The handle of a chain wrench folds sideways on the head, and carries the fitter's push at any fold. Origin: the fold axis, which lies along y; the hand is towards +x, the filter towards +y.

- It straddles a tongue on the head, 10 mm thick in y, rounded to 8 mm radius about the axis and flaring 7 degrees per side towards the head. The head's shoulder stands at x = -11 mm.
- Fold pin: hardened dowel, 6 mm m6, 24 mm long, free in the tongue.
- Disc springs in the tongue's +y face press outwards with 400 N, and stand proud before assembly.
- Fold: at least 80 degrees each way.
- Push: 300 N along y, 40 mm from the handle's end.
- The hand's line must lie at least 25 mm towards -y from the tongue's middle, y = 0.
- Reach: 175 mm at most. A soft grip is moulded on later.
- Oil and damp; 20,000 a year.

I forge the handle flat in 42CrMo4, with its crank in the parting plane, then harden and chrome it. The bar is 14 × 15 mm, steps 31 mm towards -y and ends 148 mm from the axis.

The push acts 108 mm out, a moment of 32 N·m. At the neck, 23 mm from the axis, about 75 MPa remains. The fork's prongs work harder: 2.2 kN on a lever of 16.5 mm bends a prong 15 mm wide and about 7 mm thick to roughly 300 MPa, which the hardened steel carries easily.

The milled slot is 10.2 mm wide, for 0.2 mm of play. Its floor lies 9.5 mm behind the axis and meets the tongue's flared flanks at 93.5 degrees of fold. A 1.2 mm lead-in on the +y prong rides over the disc springs. Both eyes are ground in line after hardening to 5.98 mm, so the dowel is pressed in. A 3 mm hole in the bar's end locates it in the grip's mould.

CAD program (CadQuery, mm):

```python
"""Handle."""

from math import cos, radians, sin, tan
import cadquery as cq

DRAFT = 5
PIN_GRIP = 0.02
SWIVEL_D = 6
TONGUE_W = 10
FORK_PLAY = 0.2
FORK_LEAD = 1.2
FORK_W, FORK_T, FORK_FRONT, FORK_BACK, FORK_R, NECK_X, NECK_R = 25, 15, -7, 12, 2.5, 23, 10
FORK_SLOT, FORK_FLOOR, FORK_EDGE = TONGUE_W + FORK_PLAY, 9.5, 1
FORK_BORE = SWIVEL_D - PIN_GRIP  # ground to 6 R6, a press fit on the ISO 8734 dowel's m6
BAR_W, BAR_FLAT, BAR_END, END_R = 14, 9, 148, 2
CRANK_X, CRANK, CRANK_ANGLE, CRANK_R = 39, 31, 49, 18
CENTRE_D, CENTRE_DEPTH = 3, 3  # a pin of the grip's mould holds the bar's end by this hole
SLOPE = tan(radians(DRAFT))


def bar(start):
    """The cranked bar from start to its round end."""
    angle = radians(CRANK_ANGLE)
    bend = CRANK_R * tan(angle / 2)  # from a corner of the path to the ends of its arc
    dx, dy = bend * cos(angle), bend * sin(angle)
    low_x = CRANK_X + CRANK / tan(angle)
    path = (
        cq.Workplane("XY")
        .moveTo(start - 1, 0)
        .lineTo(CRANK_X - bend, 0)
        .tangentArcPoint((CRANK_X + dx, -dy), relative=False)
        .lineTo(low_x - dx, -CRANK + dy)
        .tangentArcPoint((low_x + bend, -CRANK), relative=False)
        .lineTo(BAR_END + 1, -CRANK)
    )
    y, z = BAR_FLAT / 2, FORK_T / 2
    section = (
        cq.Workplane("YZ", origin=(start - 1, 0, 0))
        .moveTo(-y, -z)
        .lineTo(y, -z)
        .threePointArc((BAR_W / 2, 0), (y, z))
        .lineTo(-y, z)
        .threePointArc((-BAR_W / 2, 0), (-y, -z))
        .close()
        .extrude(1)
        .edges("|X")
        .fillet(END_R + 0.5)
        .faces("<X")
        .wires()
    )
    # the end narrows by the draft to both sides of the parting line
    reach = 25
    lean = reach * SLOPE
    outline = (
        cq.Workplane("XZ", origin=(0, 2 * CRANK, 0))
        .polyline([(start, -reach), (BAR_END - lean, -reach), (BAR_END, 0),
                   (BAR_END - lean, reach), (start, reach)])
        .close()
        .extrude(4 * CRANK)
    )
    return (
        section.toPending()
        .sweep(path, combine=False)
        .intersect(outline)
        .edges()
        .filter(lambda e: e.Center().x > BAR_END - 1 and abs(e.Center().z) > 0.1)
        .fillet(END_R)
    )


def handle_forging():
    half = [(FORK_FRONT, FORK_W / 2), (FORK_BACK, FORK_W / 2), (NECK_X, BAR_FLAT / 2), (NECK_X + 1, 0)]
    plan = (
        cq.Workplane("XY")
        .polyline([(x, -y) for x, y in half] + half[-2::-1])
        .close()
        .extrude(1)
        .edges("|Z")
        .filter(lambda e: abs(e.Center().x - FORK_BACK) < 0.1)
        .fillet(NECK_R)
        .edges("|Z")
        .filter(lambda e: abs(e.Center().x - FORK_FRONT) < 0.1)
        .fillet(FORK_R)
        .faces("<Z")
        .wires()
    )
    return (
        plan.toPending()
        .extrude(FORK_T / 2, combine=False, taper=DRAFT)
        .faces(">Z")
        .edges()
        .fillet(FORK_EDGE)
        .mirror("XY", union=True)
        .union(bar(FORK_BACK))
    )


slot = cq.Workplane("XY").center(FORK_FLOOR - 10, 0).box(20, FORK_SLOT, 2 * FORK_T)
lead = (
    cq.Workplane("XY", origin=(FORK_FRONT, FORK_SLOT / 2, -FORK_T))
    .polygon(4, 2 * FORK_LEAD)
    .extrude(2 * FORK_T)
)
bore = cq.Workplane("XZ", origin=(0, FORK_W, 0)).circle(FORK_BORE / 2).extrude(2 * FORK_W)
centre = cq.Workplane("YZ", origin=(BAR_END, -CRANK, 0)).circle(CENTRE_D / 2).extrude(-CENTRE_DEPTH)

result = handle_forging().cut(slot).cut(lead).cut(bore).cut(centre)
```
